Small taped steel plates slide off a chute at the end of a machine and need catching. Datum: the middle of the chute's lip, as seen from the front.

The lip is 117 mm above a flat aluminium deck. The chute is 45 mm wide inside and slopes 28 degrees down toward the front. On the deck, a station's foot stands 41 mm to the left, the conveyor's side is 51 mm behind, and the deck's front edge is 96 mm in front. The right is open. Over the left hangs the station's lift, 24 to 59 mm in front of the lip: it reaches to 13 mm from the datum and comes down to 102 mm above the deck.

Plates are 36 x 30 x 2 mm over the tab and weigh 14 g. One falls every 8 s. The bin should hold at least 70, and the operator takes it out toward the front with one hand, without tools. Twenty a year.

The bin has to slide out under the chute, so it is low: 58 mm high, which leaves 59 mm below the lip and 44 mm below the lift. In plan it is 73 x 100 mm. It reaches 12 mm behind the lip and 88 mm in front, because plates leave the slope moving forward. It sits off centre to the right, 17 mm clear of the station's foot.

Inside there are about 390 cm³. At 40 % filling, and 2 cm³ for a taped plate, that is some 80 plates.

It is one piece of 1.2 mm stainless 304, laser-cut and folded up on four sides. The corners are left unwelded: the slit is about 1.7 mm, and a plate 2 mm thick cannot slip through. Stainless needs no paint, which falling plates would chip. It has no fixings and stands loose on the deck.

The operator's hand takes hold of the rim, and a bare laser-cut edge with eight square corners could cut it. So all edges are deburred, and these corners are rounded to 3 mm, which the laser does as it cuts the blank. The slits are wider there, but only over the top 3 mm.

CAD program (CadQuery, mm):

```python
"""Scrap bin. Origin: middle of its underside, on the deck, 12.5 mm to the right of the chute's lip, 38 mm in front of it and 117 mm below it; x points right, y to the rear, z up."""

import cadquery as cq

SHEET_T = 1.2
BIN = (73, 100, 58)
RIM_R = 3  # the hand takes hold of the rim: its corners are rounded, and all edges are deburred


def folded(plane, width, height, length, t):
    """A sheet folded up at both sides, with these outer sizes, bent at inner radius t."""
    outer, inner, bend = width / 2, width / 2 - t, width / 2 - 2 * t
    return (
        cq.Workplane(plane)
        .moveTo(-bend, 0)
        .lineTo(bend, 0)
        .tangentArcPoint((outer, 2 * t), relative=False)
        .lineTo(outer, height)
        .lineTo(inner, height)
        .lineTo(inner, 2 * t)
        .tangentArcPoint((bend, t), relative=False)
        .lineTo(-bend, t)
        .tangentArcPoint((-inner, 2 * t), relative=False)
        .lineTo(-inner, height)
        .lineTo(-outer, height)
        .lineTo(-outer, 2 * t)
        .tangentArcPoint((-bend, 0), relative=False)
        .close()
        .extrude(length / 2, both=True)
    )


# each pair of sides is as long as the flat base between the other pair's bends
part = folded("XZ", BIN[0], BIN[2], BIN[1] - 4 * SHEET_T, SHEET_T).union(
    folded("YZ", BIN[1], BIN[2], BIN[0] - 4 * SHEET_T, SHEET_T)
)

result = (
    part.faces(">Z")
    .edges()
    .filter(lambda e: e.Length() < 2 * SHEET_T)  # the short edges at the top are the corners
    .fillet(RIM_R)
)
```
